In a scissor-type spot welding gun, this part grips the electrode arm that doesn't move and brings it current and cooling water. Sizes are from the gun's pivot: forward, and down.

- Electrode arm: copper tube, 40 mm outside and 14 inside, axis 118 down, its end 160 forward. It must come out for replacement.
- Electrode force: 2.6 kN, pushing down 530 forward.
- Gun side plates: insulated inner faces 90 mm apart, each with four M12 bolts at 60 back and 18 forward, 90 and 138 down.
- Current arrives through a 48 by 40 mm copper lug with an M10 screw, facing back at 80 back and 100 down.
- Water goes to the electrode tip in a 6 mm tube inside the arm and returns round it. Both hoses have M12 fittings and come from below.
- An M6 earth lug and an M8 measuring stud are also connected.

The part must conduct, hold water and carry a bending load, with passages inside. I sand-cast it in brass CC754S and machine the contact faces, the socket and the holes.

A block 90 mm wide fits between the side plates and takes the eight M12 threads. It is cored through the middle. A ribbed neck leads forward to a clamp with a 40 mm socket, 72 long. A 3 mm saw slit opens the clamp from below, and two M10 screws close it on the arm, so the arm can be changed.

The neck is weakest at the first water port, 112 forward. The moment there is 2.6 kN × 418 mm = 1.09 kN m. On a section 38 by 74, less the port, that gives about 42 MPa, not counting the side ribs.

The front port takes the return from round the tube, and the rear one feeds the tube. A recess behind the socket holds an O-ring against the arm's end. The terminal is milled flat for good contact.

The part in build123d (millimetres):

```python
"""Fixed holder."""

import math
from functools import cache
from typing import NamedTuple
from build123d import *

def across(x=0, z=0):
    """Side view (x, z) about an axis across the gun; stations run to the right, toward -Y."""
    return Plane((x, 0, z), x_dir=(1, 0, 0), z_dir=(0, -1, 0))


def along(y=0, z=0):
    """Front view (y, z) about an axis along the gun; stations run forward."""
    return Plane((0, y, z), x_dir=(0, 1, 0), z_dir=(1, 0, 0))


def upright(x=0, y=0):
    return Plane((x, y, 0), x_dir=(1, 0, 0), z_dir=(0, 0, 1))


def flipped(at):
    return Plane(at.origin, x_dir=at.x_dir, z_dir=-at.z_dir)


def grid(us, vs):
    return tuple((u, v) for k, u in enumerate(us) for v in (vs[::-1] if k % 2 else vs))


def both(size):
    return -size, size


def oblong(u0, u1, v0, v1, radius=0):
    return (u0, v0, radius), (u1, v0, radius), (u1, v1, radius), (u0, v1, radius)


PLAN = upright()
SIDE = across()
PITCH = {3: 0.5, 4: 0.7, 5: 0.8, 6: 1, 8: 1.25, 10: 1.5, 12: 1.75, 14: 2, 16: 2, 20: 2.5}  # ISO 261
CLEARANCE = {3: 3.4, 4: 4.5, 5: 5.5, 6: 6.6, 8: 9, 10: 11, 12: 13.5, 14: 15.5, 16: 17.5, 20: 22}  # ISO 273 medium
COUNTERBORE = {6: 11, 8: 15, 10: 18, 12: 20, 16: 28, 20: 36}  # DIN 974
COUNTERSINK = 2.24  # ISO 10642: the head of 90 degrees, in thread diameters


class Holes(NamedTuple):
    """Equal holes from station mouth to floor. kind: through, blind, flat, ream, blind ream or tap (thread: its length, if blind)."""
    at: Plane
    points: tuple
    d: float
    mouth: float
    floor: float
    kind: str = "through"
    thread: float = 0
    countersink: float = 0


class Seat(NamedTuple):
    """A round machined room, open inside core. kind: bore (fits, with a lead-in), face, slit, groove, spigot (core stays and fits), or back (behind a flange; core stays)."""
    at: Plane
    d: float
    mouth: float
    floor: float
    core: float = 0
    kind: str = "bore"


class Pad(NamedTuple):
    """A milled flat of any outline."""
    at: Plane
    points: tuple
    mouth: float
    floor: float


class Screws(NamedTuple):
    """A screw pattern: the heads bear at station head, the thread begins at face."""
    d: int
    length: int
    points: tuple
    head: float
    face: float
    standard: str = "ISO4762"

    @property
    def way(self):
        return 1 if self.face > self.head else -1

    def clear(self, at=PLAN):
        return Holes(at, self.points, CLEARANCE[self.d], self.head, self.face, countersink=COUNTERSINK * self.d if self.standard == "ISO10642" else 0)

    def sunk(self, depth, at=PLAN):
        return Holes(at, self.points, COUNTERBORE[self.d], self.head - self.way * depth, self.head, "flat")

    def tapped(self, at=PLAN, through=0):
        if through:
            return Holes(at, self.points, self.d, self.face, self.face + self.way * through, "tap")
        thread = math.ceil(self.length - abs(self.face - self.head) + 2 * PITCH[self.d])
        return Holes(at, self.points, self.d, self.face, self.face + self.way * math.ceil(thread + 2 * PITCH[self.d]), "tap", thread)

    def places(self, at=PLAN):
        return [at.location * Pos(u, v, self.head) * Rot(180 * (self.way > 0), 0, 0) for u, v in self.points]


STOCK = 3
LEAD = 0.8
EARTH_LUG_T, LOCK_WASHER_T = 2, 0.7
EARTH_SCREW = Screws(6, 12, ((0, 0),), EARTH_LUG_T + LOCK_WASHER_T, 0)
GUN_PLATE_T = 12
GUN_HALF = 68
HOLDER_WASHER = (13, 30, 6)
HOLDER_HALF = 45
INSULATION_T = 3
HOLDER_SCREWS = Screws(12, 65, grid((-60, 18), (-138, -90)), GUN_HALF + GUN_PLATE_T + INSULATION_T + HOLDER_WASHER[2], HOLDER_HALF, "ISO4017")
ARM_V, ARM_D, ARM_BORE, ARM_START, HOLDER_END = 118, 40, 14, 160, 232
WATER_PORTS = ((112, 154), (141, 164))
WATER_TUBE = (6, 4, 119)
ARM_SEAL = (18, 3)
ARM_SEAL_ROOM = 2.3
CLAMP_SCREWS = Screws(10, 50, grid((190, 216), (ARM_V + 32,)), 29, -1.5)
SLIT_SAW, SLIT_AT = (125, 3), (225, ARM_V + 70)
SHUNT_SCREW = Screws(10, 30, ((0, 0),), 10, 0)
TEST_STUD = Holes(PLAN, ((170, -16),), 8, -164, -150, "tap", 11)


def outline(points, at=PLAN):
    """A sketch through (u, v) points; a third number rounds that corner."""
    if sum(a[0] * b[1] - a[1] * b[0] for a, b in zip(points, (*points[1:], points[0]))) < 0:
        points = points[::-1]
    with BuildSketch(at, mode=Mode.PRIVATE) as sketch:
        Polygon(*(p[:2] for p in points), align=None)
        for u, v, radius in (p for p in points if len(p) > 2 and p[2]):
            fillet(sketch.vertices().sort_by_distance((u, v, 0))[0], radius)
    return sketch.sketch


def slab(points, start, end, at=PLAN, mode=Mode.ADD, taper=0, edge=0):
    """Extrudes an outline between two stations; edge rounds the rim at the end."""
    solid = extrude(outline(points, at.offset(start)), end - start, taper=taper, mode=Mode.PRIVATE).solid()
    if edge:
        rim = solid.faces().sort_by(Axis(at.origin, at.z_dir))[-1 if end > start else 0]
        solid = solid.fillet(edge, rim.edges())
    add(solid, mode=mode)


def turned(profile, at=PLAN, mode=Mode.ADD):
    """Revolves (radius, station) points."""
    revolve(outline(profile, Plane(at.origin, x_dir=at.x_dir, z_dir=-at.y_dir)), Axis(at.origin, at.z_dir), mode=mode)


def machine(cuts):
    """Subtracts holes, seats and pads."""
    for cut in cuts:
        way = 1 if cut.floor > cut.mouth else -1
        if isinstance(cut, Pad):
            slab(cut.points, cut.mouth, cut.floor, cut.at, Mode.SUBTRACT)
        elif isinstance(cut, Seat):
            r, inner = cut.d / 2, cut.core / 2 * (cut.kind in ("spigot", "back"))
            wall = [(r, cut.mouth + way * LEAD), (r + LEAD, cut.mouth)] if cut.kind == "bore" else [(r, cut.mouth)]
            turned([(inner, cut.mouth), (inner, cut.floor), (r, cut.floor), *wall], cut.at, Mode.SUBTRACT)
        else:
            r = cut.d / 2
            profile = [(0, cut.mouth), (r, cut.mouth)]
            if cut.countersink:
                profile[1:] = (cut.countersink / 2, cut.mouth), (r, cut.mouth + way * (cut.countersink / 2 - r))
            if cut.thread:
                profile += [(r, cut.mouth + way * cut.thread), (r := r - PITCH[cut.d] / 2, cut.mouth + way * cut.thread)]
            point = 0.6 * r * (bool(cut.thread) or "blind" in cut.kind)
            hole = revolve(outline([*profile, (r, cut.floor), (0, cut.floor + way * point)], Plane.XZ), Axis.Z, mode=Mode.PRIVATE)
            with Locations(cut.at), Locations(*cut.points):
                add(hole, mode=Mode.SUBTRACT)


def machined(casting, cuts):
    with BuildPart() as piece:
        add(casting)
        machine(cuts)
    return piece.part


HOLDER_BLOCK = (-80, 40, -160, -68)
HOLDER_FLARE = ((24, -69), (24, -159), (44, -159), (110, -150), (110, -84), (44, -69))
FIXED_TERMINAL, MOVING_TERMINAL = (flipped(along(0, v).offset(HOLDER_BLOCK[0])) for v in (-100, 62))
TERMINAL_PAD = oblong(*both(19), *both(21), 3)  # machined to a contact face
HOLDER_EARTH = flipped(upright(18, 0).offset(HOLDER_BLOCK[2]))  # bonds one pole of the welding circuit


def clamp_screws(side):
    return CLAMP_SCREWS._replace(points=tuple((u, side * v) for u, v in CLAMP_SCREWS.points))


def arm_socket(side):
    """The neck and the clamp; side is -1 for an arm below the pivot, 1 for one above."""
    for way in both(1):
        slab(oblong(30, 140, side * 80, side * 154, 4), 0, way * 19, SIDE, edge=3)
        slab(oblong(34, 140, side * (ARM_V - 9), side * (ARM_V + 9)), 0, way * 27, SIDE, edge=4)
        slab(oblong(128, HOLDER_END, side * 78, side * 164, 8), 0, way * 31, SIDE, edge=5)
    turned(((0, 140), (6, 140), (6, ARM_START), (16, ARM_START + 4), (16, HOLDER_END), (0, HOLDER_END)), along(0, side * ARM_V), Mode.SUBTRACT)


def socket_cuts(side):
    axis = along(0, side * ARM_V)
    return [clamp_screws(side).sunk(2, SIDE), Seat(axis, ARM_D, HOLDER_END, ARM_START), Seat(axis, ARM_SEAL[0] + 2 * ARM_SEAL[1], ARM_START, ARM_START - ARM_SEAL_ROOM, 0, "face"),
            Holes(axis, ((0, 0),), ARM_BORE, ARM_START, 132, "blind"), Holes(axis, ((0, 0),), WATER_TUBE[0] - 0.1, 132, WATER_PORTS[0][0] - 2, "blind"),
            *(Holes(PLAN, ((x, 0),), 12, side * z, side * ARM_V, "tap", 16) for x, z in WATER_PORTS), clamp_screws(side).clear(SIDE), clamp_screws(side).tapped(SIDE, 29.5),
            Seat(across(SLIT_AT[0], side * SLIT_AT[1]), SLIT_SAW[0], SLIT_SAW[1] / 2, -SLIT_SAW[1] / 2, 0, "slit"), Holes(SIDE, ((142, side * ARM_V),), 6, 31, 23, "blind")]


def holder_flats(region):
    return [Pad(SIDE, region, side * (HOLDER_HALF + STOCK), side * HOLDER_HALF) for side in both(1)]


@cache
def fixed_holder_casting():
    with BuildPart() as casting:
        slab(oblong(*HOLDER_BLOCK, 8), *both(HOLDER_HALF + STOCK), SIDE)
        arm_socket(-1)
        slab(HOLDER_FLARE, *both(14), SIDE)
        slab(TERMINAL_PAD, -1, STOCK, FIXED_TERMINAL)
        slab(oblong(-44, 2, -146, -82, 10), -60, 60, SIDE, Mode.SUBTRACT)
    return casting.part


FIXED_HOLDER_CUTS = [*holder_flats(oblong(-170, 130, -250, 20)), *socket_cuts(-1), HOLDER_SCREWS.tapped(SIDE), HOLDER_SCREWS._replace(head=-HOLDER_SCREWS.head, face=-HOLDER_HALF).tapped(SIDE),
                     Seat(FIXED_TERMINAL, 64, STOCK, 0, 0, "face"), SHUNT_SCREW.tapped(FIXED_TERMINAL), TEST_STUD, EARTH_SCREW.tapped(HOLDER_EARTH)]


@cache
def make_fixed_holder():
    return machined(fixed_holder_casting(), FIXED_HOLDER_CUTS)


def at(station, turn=0):
    return Pos(0, 0, station) * Rot(0, 0, turn)


result = make_fixed_holder()
```
